In a granule spreader under a drone, this housing keeps the disc's motor dry while grains run down round it through a duct at least 82.6 mm wide; they need a 12 mm gap. Depths are from the underside of the funnel that carries it. The funnel has a 16.6 mm hole, a 2.5 mm floor and M3 screws on an 11.5 mm radius. A shutter with a 29.25 mm bore turns in the first 1.8 mm. Inside come a shaft seal of 14 x 4 mm, flush with the funnel's floor, and a 16 x 5 mm bearing from 5 to 10 mm that must slide under a 0.9 mm spring. The 50 mm stator lies at 18 to 26 mm. A lid with a 51 mm spigot closes the bottom at 39 mm, with three radial M3 screws at 36.4 mm. Above them a 1 mm O-ring, in a groove of the lid at 32.1 to 33.6 mm, seals against the bore that holds the stator. The 4.5 mm lead leaves through a 7 mm seal at 14.3 mm. Screws stand at 0, 120 and 240 degrees, the lead at 125; 500 a year.

Bearing and stator have to share one axis, so I turn the housing from 6061-T6 and bore their seats from below in one clamping. The seal's seat opens upward and is bored from above. Aluminium also leads the stator's heat out to the passing grains. At 500 a year a casting would still need all this turning.

Outside it is 55 mm across, which leaves the grains a gap of at least 13.8 mm. The shoulder is a cone at 37 degrees, so that grains falling near the middle slide off. Above it a 29 mm boss, 1.8 mm high, is the shutter's pivot, and a 16.4 mm neck centres the funnel.

The bearing's seat is 0.018 mm free, so that the spring can push the ring along. The stator rests against a step at 18 mm, in a wall about 2.5 mm thick. Its 50.05 mm seat runs on down to 33.5 mm, so that the lid's O-ring seals on it above the side holes. Three threads in the boss hang the housing from the funnel. Three 3.2 mm side holes near the foot take the lid's screws, and a 7 mm hole the lead's seal.

The model, in CadQuery:

```python
"""Disc housing. z is the height above the ground: the funnel's underside lies on z = 122, and the brief's depths count down from there."""

import math
import cadquery as cq

CORE = {2.5: 2.05, 3: 2.5, 4: 3.3, 5: 4.2, 6: 5}  # tap drills
BEAD_Z = (143.5, 152.5)
LAND_Z = BEAD_Z[0] + 0.8
OUTLET_GAP = 3.2
FUNNEL_Z = (122, 139, LAND_Z - OUTLET_GAP)
WINDOWS = 3
WINDOW_R = (17, 39.5)
SHUTTER_Z = 120.2
SERVO_Y = 108
CRANK = 56
CRANK_SWING = 45
GATE_SWING = math.degrees(math.atan2(CRANK * math.sin(math.radians(CRANK_SWING)), SERVO_Y - CRANK * math.cos(math.radians(CRANK_SWING))))
HOUSING_D = 55
NECK_SCREW_R = 11.5
SPIDER_Z = (79, 82)
SMALL_BEARING_Z, DISC_STATOR_Z, SHAFT_SEAL, SEAL_Z, DISC_LEAD = (85, 112), 96, (14, 4), (79.5, 120.5), (125, 107.7, 7)  # the lead: angle, height, hole
LID_SPIGOT = (51, 87.6)
LID_GROOVE = (88.4, 89.9)
LID_PEG_Z = 85.6
PRELOAD_SPRING = (12.8, 15.6, 0.9)  # on the upper bearing, which slides in its seat: bore, diameter and fitted height


def sin(a):
    return math.sin(math.radians(a))


def cos(a):
    return math.cos(math.radians(a))


def tan(a):
    return math.tan(math.radians(a))


def around(r, a):
    return r * cos(a), r * sin(a)


def half_section(points):
    """Revolves half a section, (radius, z), about Z."""
    return cq.Workplane("XZ").polyline(points).close().revolve(360, (0, 0, 0), (0, 1, 0))


def radial_hole(a, z, d, depth):
    """A drill that enters the housing's outside at the angle a and the height z."""
    return (
        cq.Workplane("YZ", origin=(HOUSING_D / 2 + 0.5, 0, z))
        .circle(d / 2)
        .extrude(-(depth + 0.5))
        .rotate((0, 0, 0), (0, 0, 1), a)
    )


WINDOW_ANGLES = [90 - GATE_SWING + 360 * k / WINDOWS for k in range(WINDOWS)]
WEB_ANGLES = [a + 180 / WINDOWS for a in WINDOW_ANGLES]
NECK_SCREWS = [around(NECK_SCREW_R, a) for a in WEB_ANGLES]
HOUSING_BOSS, SHUTTER_BORE = 16.4, 29
SMALL_BEARING = (16, 5)  # 688
SLIDING_SEAT = SMALL_BEARING[0] / 2 + 0.009
UPPER_RACE = SMALL_BEARING_Z[1] + SMALL_BEARING[1]  # the bearing's top
HOUSING_FOOT, HOUSING_TOP, DISC_STATOR = SPIDER_Z[1] + 1, SEAL_Z[1] + SHAFT_SEAL[1], (50, 8)
SEAL_R = SHAFT_SEAL[0] / 2
HOUSING_OUTSIDE = [(HOUSING_D / 2, HOUSING_FOOT), (HOUSING_D / 2, SMALL_BEARING_Z[1]), (WINDOW_R[0] - 0.5, SHUTTER_Z), (SHUTTER_BORE / 2, SHUTTER_Z), (SHUTTER_BORE / 2, FUNNEL_Z[0]), (HOUSING_BOSS / 2, FUNNEL_Z[0]),
                   (HOUSING_BOSS / 2, HOUSING_TOP - 0.3), (HOUSING_BOSS / 2 - 0.3, HOUSING_TOP)]  # the cone sheds the granules
HOUSING_SEAL = [(SEAL_R + 0.3, HOUSING_TOP), (SEAL_R, HOUSING_TOP - 0.5), (SEAL_R, SEAL_Z[1]), (6.5, SEAL_Z[1])]
STATOR_SEAT, SPIGOT_SEAT = DISC_STATOR[0] / 2 + 0.025, LID_SPIGOT[0] / 2
HOUSING_INSIDE = [(6.5, UPPER_RACE + PRELOAD_SPRING[2]), (SLIDING_SEAT, UPPER_RACE + PRELOAD_SPRING[2]), (SLIDING_SEAT, SMALL_BEARING_Z[1] + 0.3), (SLIDING_SEAT + 0.3, SMALL_BEARING_Z[1]), (24.3, SMALL_BEARING_Z[1]),
                  (24.3, DISC_STATOR_Z + 8), (STATOR_SEAT, DISC_STATOR_Z + 8), (STATOR_SEAT, LID_GROOVE[0] + 0.1), (SPIGOT_SEAT, LID_SPIGOT[1] + 0.1), (SPIGOT_SEAT, HOUSING_FOOT + 0.3), (SPIGOT_SEAT + 0.3, HOUSING_FOOT)]

housing = half_section(HOUSING_OUTSIDE + HOUSING_SEAL + HOUSING_INSIDE)

# threads stand at their major diameter
core_r = CORE[3] / 2
neck_thread = half_section([(0, 0.5), (1.5, 0.5), (1.5, -6.4), (core_r, -6.4), (core_r, -7.8), (0, -7.8 - core_r / tan(59))])
for x, y in NECK_SCREWS:
    housing = housing.cut(neck_thread.translate((x, y, FUNNEL_Z[0])))

housing = housing.cut(radial_hole(*DISC_LEAD, 4.2))

# the lid's radial screws, which also fix the lid's angle to the funnel
for a in WEB_ANGLES:
    housing = housing.cut(radial_hole(a, LID_PEG_Z, 3.2, 3))

result = housing
```
